A loading shovel is bolted to two steel plates, each welded to a cross tube between the shovel's arms. We want the corner between plate and tube stiffened.

Each plate is 172 mm high, 76 mm wide and 8 mm thick, and rises to the rear at 48° to the ground. Measured up from its lower edge, the 50 × 50 mm tube lies across it from 88 to 138 mm. Two M12 bolts sit on the plate's centreline, at 49 and 156 mm. Their washers are 24 mm across, and a socket must still reach the lower one. Stiffeners go below the tube, in pairs, centred 28 mm either side of the centreline.

Driving into a heap puts 7 kN on the cutting edge, 101 mm below the tube's centre, shared by the two plates. The load comes and goes with every scoop, in soil and stones. Four a machine, so 2,400 a year.

Each plate takes 3.5 kN. Where the shovel meets the plate, the upper bolt is 155 mm above the cutting edge, and the bolts are 107 mm apart. So at the lower one, 39 mm below the tube, the shovel presses on the plate with 3.5 kN × 155 / 107 = 5.1 kN, and the upper one pulls with 2.5 kN. The 8 mm plate alone would bend with about 240 MPa, right at its weld to the tube, at every scoop.

A pair of upright triangles fixes that. Each is 46 mm high at the tube, nearly its full depth, and 6 mm thick. Together they have 4,200 mm³ and bring the stress down to about 47 MPa.

The foot is 82 mm long and ends 6 mm short of the plate's lower edge, so the weld can go round it. The toe is 6 mm high and the top 10 mm wide; a sharp point would burn away in welding. At 6 mm thick, the pair leaves 50 mm between them for the socket.

They are laser-cut from S355, like on both faces, so one part fits all four places.

The model, in CadQuery:

```python
"""Mount gusset, drawn leaning as it sits on the machine: x is forward, z is up from the ground, and y = 0 is the middle of its thickness.

The heel is the lower end of the shovel's back, which rises to the rear at 48 degrees. The plate lies behind it on a 16 mm pad,
with its lower edge 56 mm up from the heel.
"""

import math
import cadquery as cq

PLATE_T = 8
FLOOR_T = 6
HEEL = (1392, 22)
BACK_SLOPE = 48
CROSS_AT = 169
SHOVEL_PAD_T = 16


def polar(centre, radius, angle):
    return centre[0] + radius * math.cos(math.radians(angle)), centre[1] + radius * math.sin(math.radians(angle))


def beside(start, angle, along, off=0):
    """The place so far along a slanted line, and so far to its left."""
    return polar(polar(start, along, angle), off, angle + 90)


def back(up, off=0):
    """A place so far up the shovel's back from its heel, and so far behind it."""
    return beside(HEEL, 180 - BACK_SLOPE, up, off)


off = SHOVEL_PAD_T + PLATE_T
gusset = (
    cq.Workplane("XZ")
    .polyline([back(62, off), back(CROSS_AT - 25, off), back(CROSS_AT - 25, off + 46), back(CROSS_AT - 35, off + 46), back(62, off + 6)])
    .close()
    .extrude(FLOOR_T / 2, both=True)
)

result = gusset
```
